Inside each pole of a 15 kA circuit breaker, one part does two jobs: it leads the arc from the open contact to a stack of splitter plates, and it carries the bimetal strip adjustably. Coordinates are in mm: x forward from the rail's face, y up from the rail's middle.
- Moving contact: when open, its end is at x 24.5, y 17.2.
- Plates: the rearmost face is at x 4.7, from y -21.5 to -2.5. The arc must arrive behind it.
- Rear wall: x 1.95. Ceramic side walls: 7.2 apart.
- Bimetal strip: 7 wide, underside at y 22.5, starting at x -2.3. It is joined permanently.
- Adjusting screw: pushes down on the strip at x 0.2.
- Fixed ribs: one supports from below at y 19.85, x 12 to 13.5; one holds down from above at y 20.75, x 18 to 19.5.
- The setting must have no play and must not drift.
- 2,000,000 a year; cost is tight, so one piece is wanted.

Both jobs can be done by one bent strip, which saves a separate bracket in every pole. It is stamped and formed from 0.91 mm steel, 7 wide, so it fits between the ceramic walls with 0.1 a side, and is then coppered.

The arc's path starts with an upright face about 2.5 from the open contact's end. From there the strip slopes down and back, then turns down behind the plates. It stands 1.7 from the rearmost one and runs beside it to y -13.3.

The upper leg is a leaf spring. It runs between the two ribs, then steps up to lie flat under the strip's root for the weld. The leaf must press up against the screw, which takes out the play; turning the screw bends it over the lower rib and so tilts the strip. A free shape that already held the strip level at its set height would meet the screw with no force there. So the end behind the bend at x 8.5 is formed 0.9° further up, which lifts it 0.13 at the screw; pressed level again, by 0.13 / 0.45 = 0.29 of a turn, it bears on the screw with about 15 N.

The leaf must stay elastic or the setting would drift, hence S355 and not soft strip. It yields only at about 355 x 0.97 / 11.8 = 29 N at the screw. With 6 between the ribs, that is reached after 29 x 11.8² x (11.8 + 6) / (3 x 210,000 x 0.44) = 0.26 of travel, so the screw, an M2.5 with 0.45 a turn, may go no more than half a turn past first touch. The inner bend radii are 1.4, about one and a half thicknesses.

CAD program (CadQuery, mm):

```python
"""Arc runner."""

import cadquery as cq

STRIP_W = 7
BIMETAL_Y = 23
BIMETAL_T = 0.91
BIMETAL_ROOT = -2.3
BIMETAL_UNDER = BIMETAL_Y - BIMETAL_T / 2
RUNNER_T, RUNNER_R, BRACKET_Y = 0.91, 1.4, 20.3
RUNNER_Y = BIMETAL_UNDER - RUNNER_T / 2
# Free shape: behind its bend the leaf is tilted up, and the adjusting screw presses it level
BEND_X, SCREW_X, LIFT = 8.5, 0.2, 0.13  # LIFT: at the screw
TILT = LIFT / (BEND_X - SCREW_X)  # 0.9 degrees
LEAF_END = [(x + TILT * (y - BRACKET_Y), y + TILT * (BEND_X - x)) for x, y in [(5, RUNNER_Y), (BIMETAL_ROOT, RUNNER_Y)]]
RUNNER = [(2.55, -13.3), (2.55, 2.4), (21.5, 15.5), (21.5, BRACKET_Y), (BEND_X, BRACKET_Y), *LEAF_END]
path = RUNNER
thickness = RUNNER_T
radius = RUNNER_R
width = STRIP_W

line = cq.Wire.makePolygon([cq.Vector(x, y, 0) for x, y in path]).fillet(radius + thickness / 2)
start = cq.Plane(
    origin=(*path[0], 0),
    xDir=(0, 0, 1),
    normal=(path[1][0] - path[0][0], path[1][1] - path[0][1], 0),
)

result = cq.Workplane(start).rect(width, thickness).sweep(line)
```
